A small quadcopter needs a piece that clamps its four arms at the middle, used once above and once below them; ten aircraft a year take 20. From the centre, the arms are 10 mm square tubes on the diagonals, each with M3 bolts at radii of 12 and 54 mm, and each rotor lifts 8.7 N at a radius of 194.5 mm. The lower one also carries a circuit board on four M3 studs at x ±22, y ±34 mm, with nuts between the arms. Leads must pass up between the arms with their plugs on, whose section is 16.2 x 9.2 mm with 1.5 mm corners. Landing legs leave 48 mm free ahead of the centre. It works indoors, in dry soot.

Full thrust puts 8.7 x 140.5 / 42 = 29 N on each inner bolt and 38 N on the outer, so a flat plate is enough. I choose 2 mm glass-epoxy, drilled and routed by a board shop: stiff, insulating beside the circuit board, and free of tooling cost at 20 a year.

The plate is 86 mm square. That leaves 3.1 mm of material outside the outer bolt holes, and the 5 mm corners run round them. Four slots of 20 x 11 mm, centred 23 mm out between the arms, let the plugs through and stay 2.6 mm clear of the tubes. The stud holes lie far enough from the arms for an M3 nut, with 0.3 mm to spare at its corners.

All holes are 3.2 mm. Both plates have the full pattern, so one drawing serves above and below, and the upper plate's stud holes stay empty.

The part in CadQuery (millimetres):

```python
"""Centre plate."""

import math
import cadquery as cq

M3_CLEAR = 3.2
ARM_ANGLES = (225, 135, 45, 315)  # front right, rear right, rear left, front left
ROOT_INNER, ROOT_OUTER = 12, 54
PLATE, PLATE_T, PLATE_CORNER = 86, 2, 5
PLATE_SLOT, PLATE_SLOT_AT = (20, 11), 23  # cable ways between the arms
BOARD_HOLES = (44, 68)


def polar(radius, angle):
    return radius * math.cos(math.radians(angle)), radius * math.sin(math.radians(angle))


def pair(x, y):
    return [(-x, y), (x, y)]


def four(x, y):
    return pair(x, -y) + pair(x, y)


def on_arms(radius):
    return [polar(radius, angle) for angle in ARM_ANGLES]


BOARD_POSTS = four(BOARD_HOLES[0] / 2, BOARD_HOLES[1] / 2)

result = (
    cq.Workplane("XY")
    .box(PLATE, PLATE, PLATE_T, centered=(True, True, False))
    .edges("|Z")
    .fillet(PLATE_CORNER)
    .faces(">Z")
    .workplane(origin=(0, 0, PLATE_T))
    .polarArray(PLATE_SLOT_AT, 0, 360, 4)
    .slot2D(*PLATE_SLOT, angle=90)
    .cutThruAll()
    .pushPoints(on_arms(ROOT_INNER) + on_arms(ROOT_OUTER) + BOARD_POSTS)
    .hole(M3_CLEAR)
)
```
